Background: the top of a model submarine's pipe hull is cut away, and the space below floods. This part closes the gap and carries the deck fittings. Stations run forward from the opening's aft end, angles from the top.

- Opening: 385 mm long, 60° to each side, hull radii 59.5 and 62.5 mm. The outside must run flush.
- Aft, a fixed tip overhangs the opening by 5 mm, 62.9 mm above the hull's axis. Forward, an M2 thread waits at 376, on top.
- A finger must reach a switch lever at 119, whose tip lies 12 mm under the surface.
- Fittings: M2 at 20.5 and 68.5, ±8°; M2.5 at 52.5 and 311.5, ±57°; M3 at 162.5 and 194, on top; 3.9 mm pegs, glued in, at 375, ±26°.
- A hollow tower stands round 250 and 307, on top. Both places need 16 mm openings.
- Water must enter and drain fast.
- One a year.

The cover has to continue a 3 mm pipe wall, so it is 3 mm ABS, formed hot to a 59.5 mm inner radius over 120°. PVC would match the hull, but it gives off hydrogen chloride under a laser. ABS fumes there too, with styrene and some hydrogen cyanide, so it is cut only with the extraction running.

The flood slots are cut while the sheet is flat. Eighteen side slots, 5.2 mm wide, open about 21 cm², and slots across the top, at the bow and along the edges add to that. Holes that must line up with fittings are drilled after forming, in a jig, because forming would shift them.

At 384 mm long the cover has 1 mm of play in its opening. Its aft edge hooks 4.7 mm under the fixed tip, so one M2 screw at the fore end holds it. The 40 mm hole over the switch admits a finger.

CAD program (CadQuery, mm):

```python
"""Cover. x runs forward along the hull's axis and z points up; the opening's aft end lies at x = 160, so each station here is 160 more than one measured from that end."""

from math import cos, radians, sin
import cadquery as cq

SIDES = (1, -1)  # starboard, port
CLEAR = {2: 2.2, 2.5: 2.7, 3: 3.4}  # clearance holes
HULL_R, WALL = 62.5, 3  # PVC pipe 125 x 3
BORE_R = HULL_R - WALL
HULL_AFT, HULL_FORE = 160, 545
COVER_ANGLE = 60
PEG_D = 4
COVER_AFT, COVER_FORE = HULL_AFT + 0.3, HULL_FORE - 0.7
SLOT_W = 5.2
SLOTS = (  # station, angle, length
    [(212.5 + 39 * k, s * 35, 24) for k in range(5) for s in SIDES] + [(405 + 37.5 * k, s * 42, 23) for k in range(4) for s in SIDES]
)
BOW_SLOT_W, BOW_SLOTS = 4, [(521, 19, 18), (521, -19, 18), (520, 0, 12)]
CROSS_SLOTS, CROSS_SLOT_L = (252, 305.5, 338), 22
NOTCHES, NOTCH_H = [(192, 30), (486, 18), (517, 17)], 2.5  # station, length
ROUND_X, ROUND_D = 279, 40  # a finger reaches the main switch here
COVER_SCREW_X = 536
HATCH_X = 467
TOWER_FLOODS, TOWER_FLOOD_D = (410, HATCH_X), 16  # a driver reaches the hatch's screw through the second
POST_X = (322.5, 354)
PLINTH_X = 204.5
PLINTH_SCREWS = [(s * 24, t * 8) for s in SIDES for t in SIDES]
BOLLARD_X = 535
BOLLARD_ANGLE = 26
RAIL_X = 342
RAIL_ANGLE = 57
RAIL_SCREW_DX = 129.5


def round_hull(x, angle, r=HULL_R):
    """A place on the hull: z points outward, x forward."""
    y, z = -sin(radians(angle)), cos(radians(angle))
    return cq.Plane(origin=(x, r * y, r * z), xDir=(1, 0, 0), normal=(0, y, z))


RAIL_BOLTS = [(RAIL_X + t * RAIL_SCREW_DX, s * RAIL_ANGLE) for s in SIDES for t in SIDES]
PLINTH_BOLTS = [(PLINTH_X + x, angle) for x, angle in PLINTH_SCREWS]


def arc_section(x, r, thickness, half_angle):
    """A piece of a ring at station x, symmetric about the sketch's y."""
    outer = r + thickness
    s, c = sin(radians(half_angle)), cos(radians(half_angle))
    return (
        cq.Workplane("YZ", origin=(x, 0, 0))
        .moveTo(-outer * s, outer * c)
        .threePointArc((0, outer), (outer * s, outer * c))
        .lineTo(r * s, r * c)
        .threePointArc((0, r), (-r * s, r * c))
        .close()
    )


def cover_holes():
    """Place and diameter of the holes that are drilled after forming."""
    holes = [(round_hull(ROUND_X, 0), ROUND_D), (round_hull(COVER_SCREW_X, 0), CLEAR[2])]
    holes += [(round_hull(x, 0), TOWER_FLOOD_D) for x in TOWER_FLOODS] + [(round_hull(x, 0), CLEAR[3]) for x in POST_X]
    holes += [(round_hull(*spot), CLEAR[2.5]) for spot in RAIL_BOLTS] + [(round_hull(*spot), CLEAR[2]) for spot in PLINTH_BOLTS]
    return holes + [(round_hull(BOLLARD_X, s * BOLLARD_ANGLE), PEG_D) for s in SIDES]


def cover_slots():
    """Station, angle, length, width and turn of the flood slots."""
    slots = [(x, a, length, SLOT_W, 0) for x, a, length in SLOTS] + [(x, a, length, BOW_SLOT_W, 0) for x, a, length in BOW_SLOTS]
    slots += [(x, 0, CROSS_SLOT_L, SLOT_W, 90) for x in CROSS_SLOTS]
    return slots + [(x, s * COVER_ANGLE, length, 2 * NOTCH_H, 0) for x, length in NOTCHES for s in SIDES]


cover = arc_section(COVER_AFT, BORE_R, WALL, COVER_ANGLE).extrude(COVER_FORE - COVER_AFT)
for x, angle, length, width, turn in cover_slots():
    cover = cover.cut(cq.Workplane(round_hull(x, angle)).slot2D(length, width, turn).extrude(2 * WALL, both=True))
for place, d in cover_holes():
    cover = cover.cut(cq.Workplane(place).circle(d / 2).extrude(3 * WALL, both=True))

result = cover
```
